A robot's forearm ends in a fork that holds the wrist and houses its two motors, each 60 mm square and 112 mm long; 300 are needed a year. Counting from the wrist axis and the middle plane, the forearm tube joins 318 mm back (spigot Ø72 × 4, six M6 on a 54 mm circle, 6 mm pin 27 mm above centre), the wrist is 90 mm wide, and a reducer on one side and a trunnion on the other have Ø72 pilots and Ø93 × 6 flanges seated 60 mm out, with eight M4 × 12 on 82 mm. The motors lie across, 145 mm back for the reducer's side and 210 mm for the other, on 72 × 92 × 4 plates also seated 60 mm out, with four M4 on 52 × 78; an emergency stop brings about 820 N at the wrist, the reducer 96 N m, and splashes must stay out. The motors' leads come in through a Ø36 hole in the spigot, and their belts run outside the flanks, under a cover on six M4 each side. On top sit a clamp for the laser's conduit (one M5, 112 mm back and 16 mm toward the trunnion's side) and, over the wrist axis, a tab that marks the wrist's zero (two M3 14 mm apart along the arm, 56 mm out on the reducer's side).

A closed motor room and two cheeks in one light piece call for a cored sand casting. A356 in temper T6 gives threads and seats the strength they need.

The cheeks stand 94 mm apart, which leaves 2 mm each side of the wrist, so their inner faces stay as cast. From there to the seats is 13 mm, enough for blind M4 threads 8 mm deep. Each screw carries 96 / (8 × 0.041) = 290 N. Where the cheeks leave the body they are 21 × 120 mm. If one takes all 820 N sideways at 96 mm, it sees 820 × 96 / (120 × 21² / 6) = 9 N/mm².

A motor seated at 60 mm ends 52 mm beyond the middle, so the room is 108 mm wide. A window in each flank lets one motor in. Openings above and below give access to motors and plugs.

Each flank is faced and pocketed in one set-up, and the two Ø72 seats are bored in line, because the wrist turns on both.

The part in build123d (millimetres):

```python
"""Fork. The origin lies on the forearm's axis, 690 mm behind the wrist axis; the forearm runs toward -Y, z is up, and the reducer's side is +X."""

import math
from functools import cache
from typing import NamedTuple
from build123d import *

FOREARM = 690


class Metric(NamedTuple):
    pitch: float
    clear: float
    head: float
    socket: float
    counterbore: float


M = {3: Metric(0.5, 3.4, 5.5, 2.5, 6.5), 4: Metric(0.7, 4.5, 7, 3, 8), 5: Metric(0.8, 5.5, 8.5, 4, 10),
     6: Metric(1, 6.6, 10, 5, 11), 8: Metric(1.25, 9, 13, 6, 14), 10: Metric(1.5, 11, 16, 8, 18)}
GLAND_PITCH = 1.5
STOCK = 3
DRAFT = 2
SMALL_BLEND = 3
LEAD = 0.5
PIN_SLIP = 0.05  # a dowel's free end enters a hole that is reamed with the stock oversize reamer
WAYS = {"+X": ((0, 1, 0), (1, 0, 0)), "-X": ((0, -1, 0), (-1, 0, 0)), "+Y": ((-1, 0, 0), (0, 1, 0)),
        "-Y": ((1, 0, 0), (0, -1, 0)), "+Z": ((1, 0, 0), (0, 0, 1)), "-Z": ((1, 0, 0), (0, 0, -1))}
CENTRE = ((0, 0),)


def facing(way, x=0, y=0, z=0):
    """The plane through a point that looks along an axis."""
    return Plane((x, y, z), *WAYS[way])


def polar(radius, angle):
    return radius * math.cos(math.radians(angle)), radius * math.sin(math.radians(angle))


def ring(count, circle, start=0):
    return tuple(polar(circle / 2, start + 360 * k / count) for k in range(count))


def corners(wide, high):
    return tuple((u * wide / 2, v * high / 2) for u, v in ((1, 1), (-1, 1), (-1, -1), (1, -1)))


class Bolts(NamedTuple):
    """A set of like screws: thread, length, and where they stand on their face."""
    size: int
    length: int
    spots: tuple


class Pins(NamedTuple):
    """A set of like dowels: diameter, length, how deep they are pressed into the piece that carries them, where they stand, and their free ends' play."""
    d: int
    length: int
    pressed: int
    spots: tuple
    slip: float = PIN_SLIP


J5_FLANGE = (93, 6)
J5_BODY = (72, -26)
J5_CASE_BOLTS = Bolts(4, 12, ring(8, 82, 22.5))
BELT_PITCH = 5
J5_BELT = 440
J6_BELT = 570
PULLEY_TEETH = 30
CLIP_FOOT = 5
CLIP_BOLT = Bolts(5, 12, CENTRE)
TUBE_END = 372
TUBE_D = (100, 92)
FORK_BOLTS = Bolts(6, 30, ring(6, 54))
TUBE_FLOOR = 12
FORK_SPIGOT = (72, 4)
FORK_HOLE = 36
FORK_PIN = Pins(6, 16, 8, ((0, 27),))
FORK_START, FORK_R, FORK_SIDE, FORK_SEAT, FORK_GAP, FORK_CROTCH = 450, 60, 68, 60, 94, 594
FORK_ROOM, FORK_ROOM_SPAN = (108, 104), (412, 586)
J5_MOTOR_AT, J6_MOTOR_AT = (FOREARM - (belt - PULLEY_TEETH * BELT_PITCH) / 2 for belt in (J5_BELT, J6_BELT))
MOTOR_PLATE = (72, 92, 4)
MOTOR_WINDOW = (68, 64)
PLATE_BOLTS = Bolts(4, 10, corners(52, 78))
COVER_SCREW, COVER_SCREWS_AT, COVER_ANGLES = (4, 20), 54, (45, 90, 135, 225, 270, 315)  # two at each round end, two in the middle
COVER_GRIP = 12
HATCH, HATCH_AT, HATCH_OPENING, HATCH_BOLTS = (80, 104, 2), 508, (56, 80), Bolts(3, 8, corners(64, 88))
PLUG_COVER, PLUG_COVER_AT, PLUG_OPENING = (114, 136, 2), 512, (94, 116)  # under the fork
PLUG_COVER_BOLTS = Bolts(3, 8, corners(104, 116) + ((52, 0), (-52, 0)))
FORK_CLIP_AT = (-16, -578)
FORK_CLIP_SEAT = (32, 60, 10)
ZERO_TAB = (16, 26, 8)
ZERO_TAB_HOLES = ((0, 7), (0, -7))
ZERO_SCREW = (3, 14)


class Cut(NamedTuple):
    """A machined feature. It starts on a plane that looks out of the metal; "above" is the stock that stands over that plane."""
    kind: str
    on: Plane
    d: float
    depth: float
    spots: tuple = CENTRE
    above: float = 0
    cored: float = 0
    high: float = 0
    corner: float = 0
    pitch: float = 0

    @property
    def drill_depth(self):
        return self.depth + 3 * self.pitch


def faced(on, wide, high, above=STOCK):
    """A face that stands free, so that the cutter may run out on all sides."""
    return Cut("face", on, wide, 0, above=above, high=high, corner=1)


def pocket(on, wide, high, corner, depth, above=0):
    return Cut("pocket", on, wide, depth, above=above, high=high, corner=corner)


def bored(on, d, depth, cored=0, above=0, spots=CENTRE):
    return Cut("bore", on, d, depth, spots, above, cored)


def seat(on, d, depth, cored=0, lead=LEAD):
    """An H7 bore with a lead-in."""
    return Cut("seat", on, d, depth, cored=cored, corner=lead)


def reamed(on, d, depth, spots=CENTRE):
    return Cut("ream", on, d, depth, spots, pitch=0.5)


def pin_seats(on, pins):
    """The holes that dowels are pressed into, down to their floor."""
    return reamed(on, pins.d, pins.pressed, pins.spots)


def tapped(on, size, depth, spots=CENTRE):
    return Cut("tap", on, size, depth, spots, pitch=M[size].pitch if size in M else GLAND_PITCH)


def threaded(on, bolts, grip):
    """The tapped holes for screws that clamp a thickness of grip: two pitches deeper than the tips."""
    return tapped(on, bolts.size, math.ceil(bolts.length - grip + 2 * M[bolts.size].pitch), bolts.spots)


def lathed(on, points):
    """The solid that an outline of (radius, height) sweeps about a plane's normal."""
    outline = Wire.make_polygon([(r, 0, z) for r, z in points])
    return on.location * Solid.revolve(Face(outline), 360, Axis.Z)


def rounded(on, wide, high, corner):
    with BuildSketch(on) as sketch:
        RectangleRounded(wide, high, corner)
    return sketch.sketch


def shaped(on, points, corner=0):
    with BuildSketch(on) as sketch:
        turning = sum(a[0] * b[1] - b[0] * a[1] for a, b in zip(points, (*points[1:], points[0])))
        Polygon(*(points if turning > 0 else points[::-1]), align=None)
        if corner:
            fillet(sketch.vertices(), corner)
    return sketch.sketch


def disc(on, d):
    with BuildSketch(on) as sketch:
        Circle(d / 2)
    return sketch.sketch


def stadium(on, apart, d):
    with BuildSketch(on) as sketch:
        SlotCenterToCenter(apart, d)
    return sketch.sketch


def machine(cuts):
    """Takes machined features out of the part that is being built."""
    tools = []
    for cut in cuts:
        r, top, low = cut.d / 2, cut.above, -cut.depth
        mouth = [(r + cut.corner + 1, 1), (r, -cut.corner)] if cut.corner else [(r, 1)]
        for u, v in cut.spots:
            on = cut.on.shift_origin(cut.on.from_local_coords((u, v, 0)))
            if cut.high:
                tools.append(Solid.extrude(rounded(on.offset(low), cut.d, cut.high, cut.corner).face(), on.z_dir * (top - low)))
            elif cut.kind == "seat":
                tools.append(lathed(on, [(0, 0), (r + cut.corner, 0), (r, -cut.corner), (r, low), (0, low)]))
            elif cut.pitch:
                core = r - cut.pitch / 2 if cut.kind == "tap" else r - 0.1
                tools.append(lathed(on, [(0, 1), *mouth, (r, low), (core, low), (core, -cut.drill_depth), (0, -cut.drill_depth)]))
            elif cut.kind in ("ream", "blind drill"):
                tools.append(lathed(on, [(0, 1), *mouth, (r, low), (r - 0.1, low), (0, low - 0.6 * (r - 0.1))]))
            else:
                tools.append(lathed(on, [(0, top), (r, top), (r, low), (0, low)]))
    add(tools, mode=Mode.SUBTRACT)


def spin(on, points, blends=(), mode=Mode.ADD):
    """Revolves a cast outline of (radius, height); blends gives (index of a corner, radius)."""
    with BuildSketch(Plane(on.origin, on.x_dir, -on.y_dir)) as sketch:
        Polygon(*points, align=None)
        for k, radius in blends:
            fillet(sketch.vertices().sort_by_distance((*points[k], 0))[0], radius)
    revolve(sketch.sketch, Axis(on.origin, on.z_dir), mode=mode)


def pad(on, wide, high, corner, length, mode=Mode.ADD, angle=DRAFT):
    """A square cast pad that ends on a plane and widens by its draft toward its root."""
    grow = draft(length, angle)
    loft([rounded(on.offset(-length), wide + 2 * grow, high + 2 * grow, corner + grow), rounded(on, wide, high, corner)], ruled=True, mode=mode)


def ridge(on, half):
    """Ends a casting a little over a plane that lies along the pull: it is highest on the plane's x axis, the parting."""
    roof = [(-2 * half, -draft(half)), (0, draft(half)), (2 * half, -draft(half)), (2 * half, 12), (-2 * half, 12)]
    extrude(shaped(Plane(on.origin, on.y_dir, on.x_dir), roof), 2 * half, both=True, mode=Mode.SUBTRACT)


def inside_corners(part):
    """The edges of a part where two faces meet in a hollow."""
    sides = {}
    for face in part.faces():
        for edge in face.edges():
            sides.setdefault(edge, []).append((face.normal_at(edge @ 0.5), edge % 0.5))
    return ShapeList(edge for edge, pair in sides.items() if len(pair) == 2 and pair[0][0].cross(pair[0][1]).dot(pair[1][0]) > 0.3)


def draft(length, angle=DRAFT):
    return length * math.tan(math.radians(angle))


FORK_REAR = facing("+Y", y=-TUBE_END)
FORK_MIDDLE = (FORK_START + FOREARM) / 2
HATCH_FACE = facing("+Z", 0, -HATCH_AT, FORK_R - HATCH[2] + 1)
PLUG_COVER_FACE = facing("-Z", 0, -PLUG_COVER_AT, PLUG_COVER[2] - FORK_R - 1)
FORK_CLIP = facing("+Z", *FORK_CLIP_AT, FORK_R - 1)
CHEEK_ZERO = facing("+Z", FORK_GAP / 2 + 9, -FOREARM, FORK_R + 3)
SIDES = {"+X": (1, J5_MOTOR_AT), "-X": (-1, J6_MOTOR_AT)}


def cover_screw(angle):
    """Along and across a cover from its middle."""
    u, v = polar(COVER_SCREWS_AT, angle)
    return u + round(math.cos(math.radians(angle))) * (FOREARM - FORK_START) / 2, v


COVER_BOLTS = Bolts(*COVER_SCREW, tuple(cover_screw(angle) for angle in COVER_ANGLES))


def cheek_cuts(way):
    side, motor_at = SIDES[way]
    face, axis = facing(way, side * FORK_SIDE, -FORK_MIDDLE), facing(way, side * FORK_SEAT, -FOREARM)
    motor, deep = facing(way, side * FORK_SEAT, -motor_at), FORK_SIDE - FORK_SEAT
    return [faced(face, FOREARM - FORK_START + 2 * FORK_R + 8, 2 * FORK_R + 8),
            bored(axis.offset(deep), J5_FLANGE[0] + 3, deep, J5_BODY[0] - 2 * STOCK), seat(axis, J5_BODY[0], FORK_SEAT - FORK_GAP / 2 + 1, J5_BODY[0] - 2 * STOCK),
            threaded(axis, J5_CASE_BOLTS, J5_FLANGE[1]),
            pocket(motor.offset(deep), MOTOR_PLATE[0] + 8, MOTOR_PLATE[1] + 4, 8, deep), pocket(motor, *MOTOR_WINDOW, 5, FORK_SEAT - FORK_ROOM[0] / 2 + 1),
            tapped(motor, PLATE_BOLTS.size, 8, PLATE_BOLTS.spots),
            tapped(face, COVER_SCREW[0], COVER_SCREW[1] - COVER_GRIP + 2, COVER_BOLTS.spots)]


FORK_CUTS = [*cheek_cuts("+X"), *cheek_cuts("-X"),
             faced(FORK_REAR, TUBE_D[1] + 6, TUBE_D[1] + 6, STOCK + 2), seat(FORK_REAR, FORK_SPIGOT[0], FORK_SPIGOT[1] + 1, FORK_HOLE),
             threaded(FORK_REAR.offset(-FORK_SPIGOT[1] - 1), FORK_BOLTS, TUBE_FLOOR + FORK_SPIGOT[1] + 1), pin_seats(FORK_REAR.offset(-FORK_SPIGOT[1] - 1), FORK_PIN),
             pocket(PLUG_COVER_FACE, PLUG_COVER[0] + 1, PLUG_COVER[1] + 1, 12.5, 0, 5), pocket(PLUG_COVER_FACE, *PLUG_OPENING, 10, 20),
             tapped(PLUG_COVER_FACE, PLUG_COVER_BOLTS.size, 9, PLUG_COVER_BOLTS.spots),
             pocket(FORK_CLIP, *FORK_CLIP_SEAT, 0, STOCK), threaded(FORK_CLIP, CLIP_BOLT, CLIP_FOOT),
             pocket(HATCH_FACE, HATCH[0] + 1, HATCH[1] + 1, 12.5, 0, 5), pocket(HATCH_FACE, *HATCH_OPENING, 10, 9),
             tapped(HATCH_FACE, HATCH_BOLTS.size, 9, HATCH_BOLTS.spots),
             pocket(CHEEK_ZERO, ZERO_TAB[0] + 12, ZERO_TAB[1] + 12, 6, 0, STOCK), tapped(CHEEK_ZERO, ZERO_SCREW[0], 7, ZERO_TAB_HOLES)]


@cache
def fork_rooms():
    """The motor room on its three prints, and the gap between the cheeks with the two bores."""
    rear, front = FORK_ROOM_SPAN
    with BuildPart() as room:
        with BuildSketch(facing("+X", 0, -(rear + front) / 2)) as side:
            Rectangle(front - rear, FORK_ROOM[1])
            fillet(side.vertices().group_by(Axis.X)[-1], 44)
            fillet(side.vertices().group_by(Axis.X)[0], 5)
        extrude(amount=FORK_ROOM[0] / 2, both=True)
        fillet([edge for face in room.faces().filter_by(Axis.X) for edge in face.edges()], 3)
        extrude(disc(FORK_REAR.offset(25), FORK_HOLE), TUBE_END - rear - 45)
        for way, (sign, motor_at) in SIDES.items():
            pad(facing(way, sign * (FORK_SIDE + 25), -motor_at), MOTOR_WINDOW[0] - 10, MOTOR_WINDOW[1] - 10, 8, 45)
    with BuildPart() as gap:
        extrude(rounded(facing("+Z", 0, -FORK_CROTCH - 100), FORK_GAP, 200, 12), FORK_R + 20, both=True)
        extrude(disc(facing("+X", 0, -FOREARM), J5_BODY[0] - 2 * STOCK), FORK_SIDE + 25, both=True)
    return room.part, gap.part


@cache
def fork_outside():
    side, apart = FORK_SIDE + STOCK, FOREARM - FORK_START
    with BuildPart() as fork:
        sections = [stadium(facing("+X", x, -FORK_MIDDLE), apart, 2 * (FORK_R + draft(side - abs(x)) * 0.6)) for x in (-side, 0, side)]
        loft(sections, ruled=True)
        neck = TUBE_D[1] / 2
        spin(FORK_REAR, [(0, -66), (FORK_R - 2, -66), (neck + 3, -22), (neck, STOCK + 3), (0, STOCK + 3)], [(2, 80)])
        ridge(Plane(FORK_REAR.offset(STOCK).origin, (0, 0, 1), FORK_REAR.z_dir), neck)
        pad(facing("+X", CHEEK_ZERO.origin.X + ZERO_TAB[0] / 2, -FOREARM, CHEEK_ZERO.origin.Z - 4), ZERO_TAB[1] + 2, 12, 3, ZERO_TAB[0] + 4)
        fillet(inside_corners(fork), SMALL_BLEND)
    return fork.part


with BuildPart() as fork:
    add(fork_outside())
    add(fork_rooms(), mode=Mode.SUBTRACT)
    machine(FORK_CUTS)

result = fork.part
```
